A motor's angle sensor reads a round magnet, 6 mm across and 2.5 mm thick, magnetised across its diameter, which has to turn with the rotor at up to 1,472 rpm. The sensor's face is 6.5 mm behind the end of the steel shaft and wants the magnet 3 mm away; the shaft's end is 4.97 mm across for 3.75 mm, then steps up to 6 mm at a fixed plate, whose 11 mm hole has to pass over the magnet and its mount at assembly. The joint is built 1,500 times a year and may reach about 90 °C inside.

The distances leave 6.5 - 3 - 2.5 = 1 mm between shaft and magnet. A small cup fills it with a 1 mm web: the shaft's end stops on one side and the magnet on the other, so the 3 mm gap needs no setting.

It must not be steel, which would draw the magnet's field round the sensor. Brass is non-magnetic and quick to turn from bar, which suits so small a part.

The shaft's bore is 5 mm across and 3.5 mm deep, so the cup ends 0.25 mm short of the shaft's step and the web is sure to seat. The magnet's bore is 6.05 mm and exactly 2.5 mm deep, which brings the magnet flush. Both are bonded, since the only load is the magnet's own inertia. The outside is 8 mm, which leaves about 1 mm of wall round the magnet and lets the plate's 11 mm hole pass over it.

CAD program (build123d, mm):

```python
"""Magnet holder, built with its magnet end on z = 0 and its shaft end up.

Names that end in _Z are heights above the joint's rear face; the shaft's end, at SHAFT_Z, is 3.5 mm above the part's own z = 0."""

from build123d import *

EDGE, LEAD = 0.2, 0.3  # broken edge, lead-in
GLUE = 0.05
REAR_PLATE_Z = 18
SHAFT_TAIL_D = 5
STANDOFF_L = 12
BOARD_TOP_Z = REAR_PLATE_Z - STANDOFF_L
SENSOR_H, SENSOR_GAP, DISC_D, DISC_T = 1.75, 3, 6, 2.5  # 40 mT at the chip, which takes 30 to 50
HOLDER_D, HOLDER_L, HOLDER_WEB, HOLDER_WEB_BORE = 8, 7, 1, 4
HOLDER_Z = BOARD_TOP_Z + SENSOR_H + SENSOR_GAP
SHAFT_Z = HOLDER_Z + DISC_T + HOLDER_WEB


class Turned:
    """A turned shape: its outside and its bore from rear to front, as (diameter, height) or (diameter, height, chamfer).

    It keeps them as (radius, z) with the chamfers cut, and with z = 0 at its lowest face, which stands at self.base."""

    def __init__(self, outside, bore=None):
        self.base, self.length = outside[0][1], outside[-1][1] - outside[0][1]
        bore = bore or [(0, outside[0][1]), (0, outside[-1][1])]
        loop = [(Vector(c[0] / 2, c[1] - self.base), c[2] if len(c) > 2 else 0) for c in outside + bore[::-1]]
        cut = []
        for k, (corner, size) in enumerate(loop):
            beside = (loop[k - 1][0], loop[(k + 1) % len(loop)][0])
            cut.append([corner + (p - corner).normalized() * size for p in beside] if size else [corner])
        self.outside = [(p.X, p.Y) for some in cut[:len(outside)] for p in some]
        self.bore = [(p.X, p.Y) for some in cut[len(outside):] for p in some][::-1]

    def section(self):
        with BuildSketch(Plane.XZ) as half:
            with BuildLine():
                Polyline(*self.outside, *self.bore[::-1], close=True)
            make_face()
        return half.sketch


HOLDER = Turned(
    [(HOLDER_D, HOLDER_Z, EDGE), (HOLDER_D, HOLDER_Z + HOLDER_L, EDGE)],
    [(DISC_D + GLUE, HOLDER_Z, EDGE), (DISC_D + GLUE, HOLDER_Z + DISC_T), (HOLDER_WEB_BORE, HOLDER_Z + DISC_T),
     (HOLDER_WEB_BORE, SHAFT_Z), (SHAFT_TAIL_D, SHAFT_Z), (SHAFT_TAIL_D, HOLDER_Z + HOLDER_L, LEAD)])

with BuildPart() as holder:
    revolve(HOLDER.section(), Axis.Z)

result = holder.part
```
